Coolant mist and fine chips must stay out of a robot's wrist. This part seals the joint between the wrist housing's flat side and its plastic cover.

Datum: the wrist axis on that side face; "back" is toward the forearm.

- Face outline: radius 61 about the axis and radius 54 about a point 135 mm back, with tangents between.
- The cover's rim is 3 mm wide and lies 1 mm inside that outline. Screwed down, it leaves a gap of 1.2 mm.
- A reducer flange, 107 mm across, stands on the face round the axis.
- Cover screws: M4 at 66 mm back, ±48, and at 180 mm back, 0, each in a post up to 14 mm square; M3 at 40.3 mm forward, ±40.3.
- Some gear oil may reach it.
- 120 a year.

Oil and coolant call for nitrile rubber. A flat ring from 1.5 mm sheet, squeezed to 1.2 mm, is pressed by a fifth, which a plastic cover can manage without bowing much between its screws.

The ring follows the housing 1 mm inside its edge and is 5.5 mm wide, so the cover's 3 mm rim always lands on it. Its inner edge runs at 54.5 mm radius round the wrist axis, 1 mm outside the reducer's flange.

Round pads of 14 mm carry the three M4 holes, so the cover's posts rest on rubber of the same thickness as the rim. The M3 holes have to sit in the ring itself, and only 0.8 mm of rubber remains on their inner side. That is the weak place; it needs care when the gasket is laid.

A laser cuts it from sheet without a die.

The part in build123d (millimetres):

```python
"""Wrist gasket. The origin lies on the wrist axis, 57 mm inside the side face; +x points out of that face and +y back."""

import math
from dataclasses import dataclass, replace
from functools import cache
from build123d import *

PITCH = {3: 0.5, 4: 0.7, 5: 0.8, 6: 1, 8: 1.25, 10: 1.5, 12: 1.75, 14: 1.5, 16: 2, 19: 1, 20: 2.5, 25: 1.5, 36: 1.5}  # ISO 261
CLEAR = {3: 3.4, 4: 4.5, 5: 5.5, 6: 6.6, 8: 9, 10: 11, 12: 13.5, 16: 17.5}  # ISO 273
COUNTERBORE = {3: 6.5, 4: 8, 5: 10, 6: 11, 8: 15, 10: 18, 12: 20, 16: 26}  # DIN 974
STANDING = (Align.CENTER, Align.CENTER, Align.MIN)
SLOT_ROOM = 1  # of a dowel along its slot, each way


def facing(way, at):
    """The plane at that coordinate which looks along way, such as "+Z"."""
    normal = Vector(*[way[1] == axis for axis in "XYZ"])
    return Plane(normal * at, (0, 1, 0) if way[1] == "X" else (1, 0, 0), normal if way[0] == "+" else -normal)


def spot(way, at, point):
    """A point in space from its coordinate along way and its other two, in the order x, y, z."""
    place = list(point)
    place.insert("XYZ".index(way[1]), at)
    return tuple(place)


def circle(diameter, count, start=0, centre=(0, 0)):
    turns = [math.radians(start + 360 * k / count) for k in range(count)]
    return tuple((centre[0] + diameter / 2 * math.cos(t), centre[1] + diameter / 2 * math.sin(t)) for t in turns)


@dataclass(frozen=True)
class Holes:
    """A pattern of holes that enter the face which lies at `at` and looks along `way`."""
    way: str
    at: float
    points: tuple
    d: float
    depth: float
    kind: str = "drill"  # or tap, ream
    through: bool = False
    counterbore: tuple = ()  # diameter, depth
    countersink: float = 0

    def places(self, lift=0.0):
        """Where the heads of their screws bear."""
        plane, sunk = facing(self.way, self.at), self.counterbore[1] if self.counterbore else 0
        return [Plane(spot(self.way, self.at, p), plane.x_dir, plane.z_dir).offset(lift - sunk).location for p in self.points]

    def threads(self):
        return [thread(False, self.d, tuple(p.position), tuple((p * Pos(0, 0, -self.depth)).position)) for p in self.places()]

    def above(self, thickness, sunk=0.0, **changes):
        """The clearance or dowel holes of the piece that lies on these."""
        at = self.at + (thickness if self.way[0] == "+" else -thickness)
        if self.kind == "ream":
            return Holes(self.way, at, self.points, self.d, thickness, "ream", True)
        return replace(Holes(self.way, at, self.points, CLEAR[self.d], thickness, "drill", True, (COUNTERBORE[self.d], sunk) if sunk else ()), **changes)

    def slot(self, toward=(0, 0)):
        """The last of these dowel holes as a slot that points at what centres the piece, so that its dowel only clocks it."""
        u, v = self.points[-1]
        return replace(self, points=circle(2 * SLOT_ROOM, 2, math.degrees(math.atan2(v - toward[1], u - toward[0])), (u, v)))

    def hole_and_slot(self):
        """For a piece that goes over this pair of dowels."""
        return replace(self, points=self.points[:1]), self.slot(self.points[0])

    @property
    def drill_d(self):
        """The drill that goes first."""
        if self.kind == "tap":
            return math.ceil(10 * (self.d - PITCH[self.d]) - 0.1) / 10
        return self.d - (0.2 if self.d <= 13 else 0.5) * (self.kind == "ream")

    @property
    def drilled(self):
        """Depth of that drill's full diameter."""
        return self.depth + (3 * PITCH[self.d] if self.kind == "tap" else 1 if self.kind == "ream" else 0)


def thread(male, d, start, end, pitch=None):
    return {"male": male, "d": d, "pitch": pitch or PITCH[d], "from": start, "to": end}


GASKET_T = 1.5
CHEEK_R = 61
ROOT_R = 54
WRIST_SIDE = 57
BELT_PITCH = 3
BELT_TEETH = 120
PULLEY_TEETH = 30
BELT_SPAN = (BELT_TEETH - PULLEY_TEETH) * BELT_PITCH / 2
WRIST_COVER_TAPS = Holes("+X", WRIST_SIDE, ((66, -48), (66, 48), (180, 0)), 4, 9, "tap")
WRIST_RIM_TAPS = Holes("+X", WRIST_SIDE, circle(114, 4, 135)[:2], 3, 8, "tap")


def along(axis, centre=(0, 0), at=0):
    """The plane square to that axis, with its origin on a line through centre."""
    plane = facing("+" + axis, at)
    return Plane(spot("+" + axis, at, centre), plane.x_dir, plane.z_dir)


def barrel(axis, d, start, end, centre=(0, 0), mode=Mode.ADD):
    with Locations(along(axis, centre, min(start, end))):
        Cylinder(d / 2, abs(end - start), align=STANDING, mode=mode)


def outline(plane, corners):
    """A sketch through corners (u, v) or (u, v, radius)."""
    area = sum(a[0] * b[1] - a[1] * b[0] for a, b in zip(corners, [*corners[1:], corners[0]]))
    with BuildSketch(plane, mode=Mode.PRIVATE) as sketch:
        Polygon(*[c[:2] for c in (corners if area > 0 else corners[::-1])], align=None)
        for u, v, radius in (c for c in corners if len(c) > 2 and c[2]):
            fillet(sketch.vertices().sort_by_distance((u, v, 0))[0], radius)
    return sketch.sketch


def turned(profile, axis="Z", centre=(0, 0), mode=Mode.ADD):
    """Revolves corners (radius, place along the axis)."""
    plane = along(axis, centre)
    revolve(outline(Plane(plane.origin, plane.x_dir, -plane.y_dir), profile), Axis(plane.origin, plane.z_dir), mode=mode)


def drill(*patterns):
    for holes in patterns:
        r, sunk = holes.d / 2, holes.counterbore[1] if holes.counterbore else 0
        mouth = holes.countersink / 2 or r + 0.3 * (holes.kind == "ream" and not sunk)
        profile = [(0, 0), (holes.counterbore[0] / 2, 0), (holes.counterbore[0] / 2, -sunk), (r, -sunk)] if sunk else [(0, 0), (mouth, 0)]
        profile += [(r, r - mouth)] * (mouth > r) + [(r, -holes.depth)]
        if holes.through:
            profile += [(0, -holes.depth)]
        else:  # the drill runs on below the thread or the reamed length, and ends in its point
            pilot, deep = holes.drill_d / 2, holes.drilled
            profile += [(pilot, -holes.depth), (pilot, -deep)] * (pilot < r) + [(0, -deep - 0.6 * pilot)]
        with BuildPart(mode=Mode.PRIVATE) as cutter:
            turned(profile)
        with Locations(*holes.places(sunk)):
            add(cutter.part, mode=Mode.SUBTRACT)


def cheek(x, inset=0):
    """The wrist seen from the side: two rounds and their tangents."""
    lean = math.asin((CHEEK_R - ROOT_R) / BELT_SPAN)
    big, small = CHEEK_R - inset, ROOT_R - inset
    a, b = (big * math.sin(lean), big * math.cos(lean)), (BELT_SPAN + small * math.sin(lean), small * math.cos(lean))
    with BuildSketch(facing("+X", x), mode=Mode.PRIVATE) as side:
        with BuildLine():
            ThreePointArc(a, (-big, 0), (a[0], -a[1]))
            Line((a[0], -a[1]), (b[0], -b[1]))
            ThreePointArc((b[0], -b[1]), (BELT_SPAN + small, 0), b)
            Line(b, a)
        make_face()
    return side.sketch


@cache
def make_wrist_gasket():
    with BuildPart() as sheet:
        extrude(cheek(WRIST_SIDE, 1), GASKET_T, dir=(1, 0, 0))
        extrude(cheek(WRIST_SIDE, 6.5), GASKET_T, dir=(1, 0, 0), mode=Mode.SUBTRACT)
        for point in WRIST_COVER_TAPS.points:
            barrel("X", 14, WRIST_SIDE, WRIST_SIDE + GASKET_T, point)
        drill(WRIST_COVER_TAPS.above(GASKET_T), WRIST_RIM_TAPS.above(GASKET_T))
    return sheet.part


result = make_wrist_gasket()
```
